- Body of a mains benchtop centrifuge, at most 270 wide, 400 deep. Datum: rotor axis at bench; x right, y rear, z up, in mm.
- Rotor: radius 89, z 109 to 158, its knob and locking pin to z 166. Motor below: radius 45 to z 98, nose radius 20 to z 115; cooling air rises round it.
- Burst ring: radius 101.5 to 104.5, top z 176 at axis, rising 5° rearward.
- Lid seal: radius 104, on a face parallel to that, z 181 at axis.
- Hinge axle: 7.94 diameter, y 130, z 175; its nuts, 9.5 diameter, go in through the flanks. Steel arms on the burst ring, x ±94.4 to ±97.4, hold its ends in 8.8 eyes should the plastic give. Lid ears, x ±86.4 to ±88.7, sweep y 80 to 139.
- Rubber stop pads for the open lid's ears: 4.4 × 14 × 5, at (±87.5, 90, 167), leaning 38°.
- Lid spring: 2.8 wire, its fixed leg forward from the axle along x 81. Lid's earth wire: up through x 43, y 115.
- Lid striker: 42 × 2.3, y −113, down to z 147.5.
- Base tabs, M4: (±113, −100, 21), (±117, 118, 27).
- Key foil: 193 wide, 63° slope through y −157, z 131; nine keys, display.
- Rear: C14 inlet, x 74, z 38.
- Release wire, 1.8: from above to (0, −131, 123).
- Spills, ethanol wiping; 4,000 yearly.

Bowl, deck and front are one moulding, so no joint lets a spill down to the mains parts. At 4,000 a year the mould pays. The PC-ABS is flame retardant, the walls are 3 mm and the flanks have 1° of draft.

The bowl's radius of 95 mm leaves the rotor 6 mm, and its wall stays at least 1.9 mm inside the burst ring. The floor rises from z 102 to z 114 over the motor, so liquid runs outward. A 5 mm lip guards the 60 mm air opening.

The lid's ears pass through 5 mm slots with kerbs 3 mm high. The striker's slot, 46 × 9.5 mm, has no kerb, so a spill there can get through.

The axle rests in 8.1 mm holes in the hinge well's walls. A 2 mm square guide, reaching 10 mm down, aims the release wire. All openings behind the key foil run level, although the panel slopes, so that one slide can form them.

CAD program (CadQuery, mm):

```python
"""Housing."""

from math import cos, radians, sin, tan
import cadquery as cq

SIDES = (1, -1)
MIDDLE = [(-181.5, 0, 1.5), (-171.8, 96, 14), (-163.5, 121, 23), (-139, 169, 34), (-118, 184, 62), (-65, 206, 74), (0, 217.5, 84), (190, 213, 97)]
CREST = [(-179, 0, 1.5), (-171.8, 96, 14), (-163.5, 121, 23), (-139, 169, 34), (-117, 183, 64), (-65, 201, 77), (0, 209.5, 86), (190, 205, 94)]
ARCH = [(-149.5, 0, 1), (-146, 86, 6), (-141, 112, 17), (-122, 146, 46), (-101, 160, 66), (-58, 171.5, 80), (0, 178.5, 85), (190, 186.5, 90)]
SEAM = [(-99, 153), (-107, 171), (-126, 185.5)]  # between the housing's brow and the lid
WALL = 3
STEP = 1.5
INSIDE_R, SHUT_OFF = WALL / 2, 3.5  # inside corners of the shells, and the lean of faces along which a mould shuts on itself
HALF_WIDTH, CREST_X, CREST_R = 118.3, 106.5, 4
SKIRT_Z, SIDE_DRAFT, SIDE_TAPER, REAR_LEAN = 12, 1, 1.1, 11
HINGE_Y, HINGE_Z, HINGE_R = 130, 175, 10
LID_TILT, RIM_Z, RIM_R = 5, 181, 109  # the bowl's rim rises to the rear
SIDE_SCREW_AT, SIDE_SINK = [(-100, 9), (118, 15)], 1.2
RELEASE = cq.Plane.XY((0, -124, 178)).rotated((-7, 0, 0))
RELEASE_D, RELEASE_W, RELEASE_GUIDE = 2.9, 2, 10
BOWL_R, BOWL_Z, THROAT_R, THROAT_Z, THROAT_LIP = 95, 102, 30, 114, 5  # the cooling air enters by the throat
WELL_X, WELL_Y, WELL_Z = 90, 76, 165  # hinge well and air outlet
LID_FRAME = cq.Plane.XY((0, 0, RIM_Z)).rotated((LID_TILT, 0, 0))
REAR_Y = HINGE_Y + HINGE_R / cos(radians(REAR_LEAN)) + (HINGE_Z - SKIRT_Z) * tan(radians(REAR_LEAN))
REAR = cq.Plane.XY((0, REAR_Y, SKIRT_Z)).rotated((0, 0, 180)).rotated((90 - REAR_LEAN, 0, 0))
FLANK = {s: cq.Plane.XY((s * HALF_WIDTH, 0, SKIRT_Z)).rotated((0, 0, s * (90 - SIDE_TAPER))).rotated((90 - SIDE_DRAFT, 0, 0)) for s in SIDES}
PANEL = cq.Plane.XY((0, -157.3, 131)).rotated((63, 0, 0))
FOIL_W = 193
FOIL_TOP = 41
FOIL_KNEE, FOIL_R, FOIL_SIDE, FOIL_SAG = -11, 110, 20.5, 6  # below the knee it follows the front's curve
FOIL_CORNER, FOIL_BELLY = (FOIL_KNEE - FOIL_R * sin(run / FOIL_R) for run in (FOIL_SIDE, FOIL_SIDE + FOIL_SAG))
DISPLAY_AT, DISPLAY_W, DISPLAY_H = (-21, 22), 130, 18
FILTER_LAP, FILTER_T, PANEL_T = 2.5, 1, 2.6
DIGIT_X, DIGIT_W, LAMP_X = (-77, -63.5, -50, -12.5, 1), 13.6, -28
KEYS = [(-63.5, 0), (-51.5, 0), (-34.5, 0), (-12, 0), (0, 0), (61, 0), (79, 0), (61, 18), (79, 18)]
PANEL_POSTS = [(-84, 0), (-23, 0), (44, 0), (91, 9), (70, 29), (-92.5, 28)]
INLET_AT = (74, 24)
PANEL_BOARD_AT = (0, 12)
PANEL_BOARD = (195, 44)
EAR_SLOT_W, EAR_SLOT_Y, KERB_T, KERB_H = 5, (80, 139.3), 1.8, 3
EAR_SLOT_X = WELL_X - EAR_SLOT_W / 2
STOP, STOP_PAD = cq.Plane.XY((0, 90, 166.7)).rotated((38, 0, 0)), (4.4, 14, 5)  # y runs along the ears' front edges when the lid is open
COLLAR_AT = (43, 115)
NUT_D = 9.5
COIL_X = 81
STRIKER_Y = -114.3
STRIKER_W = 42


def above(plane, offset=0):
    """The space on the upper side of a plane."""
    return cq.Workplane(plane).workplane(offset=offset).rect(1000, 1000).extrude(500)


def placed(body, place):
    return cq.Workplane(obj=body.val().moved(place))


def turned(*profile):
    """A solid of revolution about z from (r, z) corners."""
    return cq.Workplane("XZ").polyline(profile).close().revolve(360, (0, 0, 0), (0, 1, 0))


def side_view(view, knots, inset=0):
    """The area under one of the outer form's curves, moved in by inset."""
    ways = [(sin(radians(lean)), cos(radians(lean))) for _, _, lean in knots]
    points = [(y + inset * way[1], z - inset * way[0]) for (y, z, _), way in zip(knots, ways)]
    return view.spline(points, tangents=ways).lineTo(points[-1][0], points[0][1]).close()


def brow_view(inset=0):
    """The area in front of the seam."""
    view = (
        cq.Workplane("YZ", origin=(-200, 0, 0))
        .moveTo(*SEAM[0])
        .threePointArc(SEAM[1], SEAM[2])
        .lineTo(-250, 200)
        .lineTo(-250, -20)
        .lineTo(SEAM[0][0], -20)
        .close()
    )
    return view.offset2D(-inset, "intersection") if inset else view


def hood(inset=0):
    """The crowned band that runs up the front and over the lid, bevelled down to the arch on each side."""
    x = CREST_X - inset * 2 / 3
    left, middle, right = [
        side_view(cq.Workplane("YZ", origin=(at, 0, 0)), knots, inset).val()
        for at, knots in ((-x, CREST), (0, MIDDLE), (x, CREST))
    ]
    flank = cq.Workplane(FLANK[1]).workplane(offset=-STEP - inset * 2 / 3).center(0, -SKIRT_Z)
    bevel = cq.Workplane(obj=cq.Solid.makeLoft([right, side_view(flank, ARCH, inset + 1).val()], True))
    band = cq.Workplane(obj=cq.Solid.makeLoft([left, middle, right])).union(bevel).union(bevel.mirror("YZ"))
    return (
        band.edges()
        .filter(lambda e: abs(abs(e.Center().x) - x) < 0.01 and e.Length() > 420)
        .fillet(CREST_R - inset * 2 / 3)
    )


def brow(inset):
    """The part of the hood that belongs to the housing."""
    front = hood(inset).intersect(brow_view(inset).extrude(400))
    if inset == WALL:
        front = front.edges(">Z").fillet(INSIDE_R)
    return front


def is_room_corner(edge):
    """Whether deck, flanks, rear wall or hinge well meet in this edge of the room."""
    at = edge.Center()
    on_flank, at_well = abs(at.x) > 110, abs(at.x) < 100
    return at.z > SKIRT_Z and (on_flank or (at_well and (at.y > 120 or at.z > 175)))


def housing_form(inset=0):
    """The housing as a solid block; with inset, the room inside it."""
    corner = HINGE_R - inset
    turn = [
        (HINGE_Y + corner * cos(radians(angle)), HINGE_Z + corner * sin(radians(angle)))
        for angle in (REAR_LEAN, 45, 80)
    ]
    limit = (
        cq.Workplane("YZ", origin=(-200, 0, 0))
        .moveTo(*turn[0])
        .threePointArc(turn[1], turn[2])
        .polarLine(400, 80 + 90)
        .lineTo(-250, -20)
        .lineTo(turn[0][0] + 200 * sin(radians(REAR_LEAN)), turn[0][1] - 200 * cos(radians(REAR_LEAN)))
        .close()
        .extrude(400)
    )
    form = side_view(cq.Workplane("YZ", origin=(-200, 0, 0)), ARCH, inset).extrude(400).intersect(limit)
    for side in SIDES:
        form = form.cut(above(FLANK[side], -inset))
    well = (
        cq.Workplane(origin=(0, WELL_Y - inset + 50, WELL_Z - inset))
        .placeSketch(cq.Sketch().rect(2 * (WELL_X + inset), 100).vertices().fillet(2 + inset))
        .extrude(40, taper=-1)
    )
    form = form.cut(well)
    if inset == WALL:  # where deck, flanks, rear wall and hinge well meet
        form = form.edges().filter(is_room_corner).fillet(INSIDE_R)
    form = form.union(brow(inset))

    rim_r = RIM_R - inset * 2 / 3
    rim_cone = cq.Solid.makeCone(rim_r + 3.5, rim_r, 32, cq.Vector(0, 0, -32 - inset))
    form = form.union(cq.Workplane(obj=rim_cone.moved(LID_FRAME.location)))

    floor, throat, r = BOWL_Z - inset, THROAT_Z - inset, BOWL_R + inset
    bowl = (
        cq.Sketch()
        .polygon([
            (0, throat), (45 - inset / 3, throat), (62 - inset / 3, floor), (r, floor),
            (r + 1.8, floor + 100), (0, floor + 100), (0, throat),
        ])
        .vertices("<Y")
        .fillet(10 + inset)
    )
    form = form.cut(cq.Workplane("XZ").placeSketch(bowl).revolve(360, (0, 0, 0), (0, 1, 0)))

    level_faces = form.faces(cq.selectors.ParallelDirSelector(LID_FRAME.zDir)).vals()
    rim = max(level_faces, key=lambda face: face.Area())
    rim_edges = rim.Edges() if inset == WALL else rim.innerWires()[0].Edges()
    form = form.newObject(rim_edges).fillet(INSIDE_R + WALL - inset)
    if not inset:  # the rim's foot on the deck and in the hinge well
        feet = [(RIM_R, 0, RIM_Z - WALL), (-RIM_R, 0, RIM_Z - WALL), (0, RIM_R, WELL_Z)]
        edges = form.edges().vals()
        foot_edges = []
        for foot in feet:
            point = cq.Vertex.makeVertex(*foot)
            foot_edges.append(min(edges, key=lambda e: e.distance(point)))
        form = form.newObject(foot_edges).fillet(INSIDE_R)
    return form


def foil_layer(low, high, margin=0):
    """What lies over the foil's outline between two heights, in the panel's frame."""
    half = FOIL_W / 2 + margin
    corner, belly = FOIL_CORNER - margin, FOIL_BELLY - margin

    def bend(height, angle):
        r = FOIL_R + height
        return FOIL_KNEE - r * sin(radians(angle)), r * cos(radians(angle)) - FOIL_R

    layer = (
        cq.Workplane("YZ", origin=(-half - 5, 0, 0))
        .moveTo(FOIL_KNEE, low)
        .lineTo(FOIL_TOP + 5, low)
        .lineTo(FOIL_TOP + 5, high)
        .lineTo(FOIL_KNEE, high)
        .threePointArc(bend(high, 10), bend(high, 20))
        .lineTo(*bend(low, 20))
        .threePointArc(bend(low, 10), (FOIL_KNEE, low))
        .close()
        .extrude(2 * half + 10)
    )
    outline = (
        cq.Workplane(origin=(0, 0, -60))
        .moveTo(-half, corner)
        .lineTo(-half, FOIL_TOP + margin)
        .lineTo(half, FOIL_TOP + margin)
        .lineTo(half, corner)
        .threePointArc((0, belly), (-half, corner))
        .close()
        .extrude(120)
    )
    return layer.intersect(outline)


def run_level(outlines, amount):
    """Outlines in the panel's frame, drawn out level by amount to both sides."""
    way = cq.Vector(0, PANEL.yDir.y, PANEL.zDir.y) * amount
    start = cq.Location(way * -1)
    prisms = [cq.Solid.extrudeLinear(wire.moved(start), [], way * 2) for wire in outlines.vals()]
    return cq.Workplane(obj=cq.Compound.makeCompound(prisms))


def panel_cuts():
    """The foil's recess and the openings under it, which run level as the mould's front slide does."""
    window = cq.Workplane(origin=(DISPLAY_AT[0], DISPLAY_AT[1], -FILTER_T / 2)).rect(
        DISPLAY_W + 2 * FILTER_LAP + 0.4, DISPLAY_H + 2 * FILTER_LAP + 0.9
    )
    cuts = foil_layer(0, 8, 0.3).union(run_level(window, FILTER_T / 2 / PANEL.yDir.z))

    openings = [
        cq.Workplane(origin=((row[0] + row[-1]) / 2, DISPLAY_AT[1], -2))
        .rect(len(row) * DIGIT_W - 2 * 0.5, DISPLAY_H + 1.8 - 2 * 0.5)
        .offset2D(0.5)
        for row in (DIGIT_X[:3], DIGIT_X[3:])
    ]
    openings.append(
        cq.Workplane(origin=(LAMP_X, DISPLAY_AT[1], -2)).rect(6 - 2 * 1, DISPLAY_H - 1 - 2 * 1).offset2D(1)
    )
    openings.append(cq.Workplane(origin=(0, 0, -2)).pushPoints(KEYS).circle(4))
    openings.append(cq.Workplane(origin=(0, 0, -2)).pushPoints(PANEL_POSTS).circle(1.8))
    for opening in openings:
        cuts = cuts.union(run_level(opening, 2.5))

    sink = turned((0, -1.86), (1.5, -1.86), (3.36, 0), (0, 0))
    for x, y in PANEL_POSTS:
        cuts = cuts.union(placed(sink, cq.Location(cq.Vector(x, y, 0))))
    return placed(cuts, PANEL.location)


def side_cuts(side):
    """Screw seats and hinge bores of one side."""
    seat = turned(
        (0, -SIDE_SINK - WALL), (2.2, -SIDE_SINK - WALL), (2.4, -SIDE_SINK),
        (4.8, -SIDE_SINK), (5.6, 4 - SIDE_SINK), (0, 4 - SIDE_SINK),
    )
    bore = turned(
        (0, -WALL - 4), (4.05, -WALL - 4), (4.05, 0),
        (NUT_D / 2 + 0.05, 0), (NUT_D / 2 + 0.32, 28), (0, 28),
    )
    hinge = cq.Plane.XY((side * (WELL_X + WALL + 2), HINGE_Y, HINGE_Z)).rotated((0, side * 90, 0))
    cuts = placed(bore, hinge.location)
    for y, up in SIDE_SCREW_AT:
        cuts = cuts.union(placed(seat, FLANK[side].location * cq.Location(cq.Vector(side * y, up, 0))))
    return cuts


def inlet_notch():
    slant = 48 / tan(radians(87))
    return (
        cq.Workplane(REAR)
        .workplane(offset=2)
        .center(-INLET_AT[0], 20)
        .polyline([(-30, -24), (30, -24), (30 - slant, 24), (-30 + slant, 24)])
        .close()
        .extrude(-WALL - 4)
    )


def wire_collar():
    """Rounded eye in the hinge well's floor; it stands proud to keep spills out"""
    collar = turned((4.5, -WALL / 2), (5, -WALL), (6.6, -WALL), (6.4, 3), (4.6, 3))
    return collar.edges(">Z").fillet(0.8)


def ear_kerbs():
    """They keep spills out of the ears' slots, and rise in front to hoods over the stop pads"""
    (front, rear), width = EAR_SLOT_Y, EAR_SLOT_W + 2 * KERB_T
    kerbs = []
    for end, height in ((front + 15, 14), (rear + KERB_T, KERB_H)):
        length = end - WELL_Y + 1
        kerb = (
            cq.Workplane(origin=(0, end - length / 2, WELL_Z - 2))
            .pushPoints([(side * EAR_SLOT_X, 0) for side in SIDES])
            .rect(width, length)
            .extrude(height + 2, taper=1)
        )
        kerbs.append(kerb.cut(above(cq.Plane.XY((0, end, WELL_Z - 2)).rotated((SHUT_OFF - 90, 0, 0)))))
    return kerbs[0].union(kerbs[1]).cut(above(STOP, STOP_PAD[2] + WALL))


def ear_slots():
    front, rear = EAR_SLOT_Y
    return (
        cq.Workplane(origin=(0, (front + rear) / 2, WELL_Z - WALL - 1))
        .pushPoints([(side * EAR_SLOT_X, 0) for side in SIDES])
        .rect(EAR_SLOT_W, rear - front)
        .extrude(20, taper=0.6)
        .cut(above(STOP, STOP_PAD[2]))
    )


def release_hole():
    """Under its round mouth a square guide aims the release wire at the lid latch's paddle, (0, -131, 123)"""
    mouth = cq.Solid.makeCone(RELEASE_D / 2, RELEASE_D / 2 + 0.06, 5, RELEASE.origin)
    square = cq.Workplane(origin=RELEASE.origin.toTuple()).rect(RELEASE_W, RELEASE_W).val()
    guide = cq.Solid.extrudeLinear(square, [], RELEASE.zDir * -(RELEASE_GUIDE + 1))
    return cq.Workplane(obj=mouth).union(cq.Workplane(obj=guide))


def housing_room():
    """The room in the housing, with a flat seat behind the panel."""
    seat = (
        cq.Workplane(PANEL)
        .workplane(offset=-PANEL_T)
        .center(*PANEL_BOARD_AT)
        .rect(PANEL_BOARD[0] + 4, 80)
        .extrude(10)
    )
    guide_y = RELEASE.toWorldCoords((0, 0, -RELEASE_GUIDE / 2)).y
    guide = (  # guide of the release wire
        cq.Workplane(origin=(0, guide_y, RELEASE.origin.z - RELEASE_GUIDE))
        .slot2D(7, 5, 90)
        .extrude(RELEASE_GUIDE + WALL, taper=-0.6)
    )
    return housing_form(WALL).cut(seat).cut(guide)


def make_housing():
    # the lid spring's leg lies between this rib and the kerb
    rib = cq.Workplane(origin=(COIL_X - 2.6, HINGE_Y - 24, WELL_Z)).box(1.6, 16, 2.8, centered=(True, True, False))
    housing = (
        housing_form()
        .union(ear_kerbs())
        .union(rib)
        .cut(housing_room())
        .intersect(above(cq.Plane.XY((0, 0, SKIRT_Z))))
    )
    for cuts in (panel_cuts(), inlet_notch(), ear_slots(), release_hole(), *[side_cuts(side) for side in SIDES]):
        housing = housing.cut(cuts)

    # its lip turns spills outward into the bowl
    throat = cq.Workplane(origin=(0, 0, THROAT_Z - 2 * WALL)).circle(THROAT_R + 1).extrude(4 * WALL)
    lip = turned(
        (THROAT_R, -WALL / 2), (THROAT_R + 0.3, -WALL), (THROAT_R + 2.4, -WALL),
        (THROAT_R + 2, THROAT_LIP), (THROAT_R + 0.3, THROAT_LIP),
    )
    housing = housing.cut(throat).union(placed(lip, cq.Location(cq.Vector(0, 0, THROAT_Z))))

    eye = cq.Workplane(origin=(*COLLAR_AT, WELL_Z - 2 * WALL)).circle(6).extrude(4 * WALL)
    housing = housing.cut(eye).union(placed(wire_collar(), cq.Location(cq.Vector(*COLLAR_AT, WELL_Z))))

    striker = (
        cq.Workplane(origin=(0, STRIKER_Y + 1.5, WELL_Z - WALL - 1))
        .placeSketch(cq.Sketch().rect(STRIKER_W + 4, 9.5).vertices().fillet(1.5))
        .extrude(25)
    )
    return housing.cut(striker)


result = make_housing()
```
